A motor cable on a swivelling grinder head hangs down in a loose bight, and this part holds the M16 gland at its upper end, beside the foot of a work lamp. From the middle of that foot, which is 62 x 40 mm and 6 mm thick, two of its M5 screws stand at x −24, y ±12 and can hold this part too; the lamp's post, 34 mm in diameter, rises from the middle, and the iron lug under the foot ends at x −35, so a gland hanging beyond it, 22 mm across with a nut 25 mm across its corners, must clear lug and foot. The cable may tug with 20 N in any direction as the head turns. One is needed for each of 200 machines a year.

The part lies flat on the lamp's foot, under the two screws, so it needs no fixing of its own.

The gland's 16.2 mm hole is at x −52, y 10. There the gland clears the lug by 6 mm and the foot by 10 mm. The inner edge stops at x −17.5, just clear of the post's 17 mm radius.

20 N pulling down acts 21 mm beyond the foot's edge. The sheet there is about 46 mm wide and 2 mm thick, so the stress is 20 × 21/(46 × 2²/6) = 14 MPa. Flat sheet is enough, without a fold.

The outline tapers from the screws to a rounded end of 32 mm round the gland. Its outer corners have a radius of 12 mm, so the moving cable can't catch on them.

It is cut by laser from DC01 sheet and painted.

The part in build123d (millimetres):

```python
"""Cable bracket. Lies on the lamp's foot under two of its screws, and carries the gland from which the wheel motor's cable hangs."""

from build123d import *

LAMP_HOLES = [(u, v) for u in (-24, 24) for v in (-12, 12)]
GLAND_HOLE = 16.2
BRACKET_GLAND, CABLE_BRACKET_T = (-52, 10), 2  # from the lamp's foot
ADD = Mode.ADD
CUT = Mode.SUBTRACT
WAYS = {"+x": (1, 0, 0), "-x": (-1, 0, 0), "+y": (0, 1, 0), "-y": (0, -1, 0), "+z": (0, 0, 1), "-z": (0, 0, -1)}


def span(size):
    """From and to: given as a pair, or as one length about zero."""
    return tuple(sorted(size)) if isinstance(size, tuple) else (-size / 2, size / 2)


def outline(points):
    """A polygon; a third number rounds that corner, or chamfers it if it is negative."""
    with BuildSketch(mode=Mode.PRIVATE) as sketch:
        Polygon(*[p[:2] for p in points], align=None)
        for u, v, size in (p for p in points if any(p[2:])):
            (fillet if size > 0 else chamfer)(sketch.vertices().sort_by_distance((u, v, 0))[0], abs(size))
    return sketch.sketch


def disc(d, at=(0, 0)):
    """A circle, or one at each of a list of places."""
    with BuildSketch(mode=Mode.PRIVATE) as sketch:
        with Locations(*(at if isinstance(at, list) else [at])):
            Circle(d / 2)
    return sketch.sketch


def across(axis, level):
    """Where a sketch lies: it is drawn in (y, z) for x, (x, z) for y and (x, y) for z."""
    return {"x": Plane.YZ.offset(level), "y": Plane.XZ.offset(-level), "z": Plane.XY.offset(level)}[axis].location


def prism(axis, sketch, along, mode=ADD):
    """Extrudes a sketch or polygon along an axis."""
    start, end = span(along)
    extrude(across(axis, start) * (outline(sketch) if isinstance(sketch, list) else sketch), amount=end - start, dir=WAYS["+" + axis], mode=mode)


def rod(axis, d, along, at=(0, 0), mode=ADD):
    prism(axis, disc(d, at), along, mode)


def bore(axis, d, along, at=(0, 0)):
    rod(axis, d, along, at, CUT)


CLEAR = {4: 4.5, 5: 5.5, 6: 6.6, 8: 9, 10: 11, 12: 13.5}

(x, y), edge, along = BRACKET_GLAND, LAMP_HOLES[0][0] + 6.5, (0, CABLE_BRACKET_T)
with BuildPart() as bracket:
    prism("z", [(edge, -20, 3), (edge, y + 16, 3), (x - 16, y + 16, 12), (x - 16, y - 16, 12), (edge - 14, -20, 6)], along)
    bore("z", CLEAR[5], along, LAMP_HOLES[:2])
    bore("z", GLAND_HOLE, along, BRACKET_GLAND)

result = bracket.part
```
